A folding drone arm is carried by a short fixed root, bolted between two decks 50 mm apart. All distances run inward from the root's outer mouth. A hinge with a 44.7 mm square shank, 25 mm long, plugs into the mouth; its M4 threads lie 12 mm in, 16 mm each side of the axis above and below, and 7 and 19 mm in on the middle of both sides. The decks' M4 bolts pass 82 and 200 mm in, also 16 mm each side of the axis. A satellite antenna stands on top, centred 52 mm in, on four M2.5 screws in a 32 mm square, with its cable entering below it. Two 5.5 mm power leads and a signal lead run through the root. The rotor lifts with 200 N, 598 mm outside the mouth. Yearly need: 300, for outdoor use in spray.

The decks and the square shank both call for a 50 mm box, and a 2.5 mm wall leaves a 45 mm bore for the shank. The section is stock 6063-T6 tube, sawn to 212 mm, drilled and tapped in a jig, then anodised against the spray. That length puts 12 mm of metal beyond the innermost bolts' centres.

Bending is greatest at the outer deck bolts: 200 N x 0.68 m = 136 N m. With the four holes taken out, the section modulus is about 6,150 mm³, so the stress is 22 MPa. The wall is set by the fits and threads more than by strength: 2.5 mm gives the antenna's M2.5 screws more than five turns without nuts inside.

The deck bolts leave a lane 28 mm wide between their shanks for the leads. A 10 mm hole under the antenna takes its cable.

CAD program (CadQuery, mm):

```python
"""Front root tube."""

import cadquery as cq

CLEAR = {2.5: 2.9, 3: 3.4, 4: 4.5, 5: 5.5, 6: 6.6}
ROOT, ROOT_WALL = 50, 2.5
SIDE_ROOT_START, SHORT_ROOT_END, LONG_ROOT_END = 90, 232, 302
ROOT_EDGE, ROOT_GAUGE = 12, 16  # screws in the top and bottom of a root tube: from its ends, from its axis
ROOT_SIDE_SCREWS = (7, 19)  # from its outer end
GNSS_AT, GNSS_SCREWS = 250, 32

# x = 0 is the tube's outer end.
length = LONG_ROOT_END - SIDE_ROOT_START
rows = [-ROOT_EDGE, ROOT_EDGE - length, SHORT_ROOT_END - ROOT_EDGE - LONG_ROOT_END]

inside = cq.Workplane("YZ").rect(ROOT - 2 * ROOT_WALL, ROOT - 2 * ROOT_WALL).extrude(-length)
top = cq.Workplane("XY", origin=(0, 0, ROOT / 2))
side = cq.Workplane("XZ", origin=(0, -ROOT / 2, 0))
gnss = cq.Workplane("XY", origin=(GNSS_AT - LONG_ROOT_END, 0, ROOT / 2))

tube = (
    cq.Workplane("YZ")
    .rect(ROOT, ROOT)
    .extrude(-length)
    .edges("|X")
    .fillet(1)
    .cut(inside)
    .copyWorkplane(top)
    .pushPoints([(x, s * ROOT_GAUGE) for x in rows for s in (1, -1)])
    .hole(CLEAR[4])
    .copyWorkplane(side)
    .pushPoints([(-x, 0) for x in ROOT_SIDE_SCREWS])
    .hole(CLEAR[4])
    .copyWorkplane(gnss)
    .rarray(GNSS_SCREWS, GNSS_SCREWS, 2, 2)
    .hole(2.5, ROOT_WALL + 2)
    .copyWorkplane(gnss)
    .pushPoints([(0, 0)])
    .hole(10, ROOT_WALL + 2)
)

result = tube
```
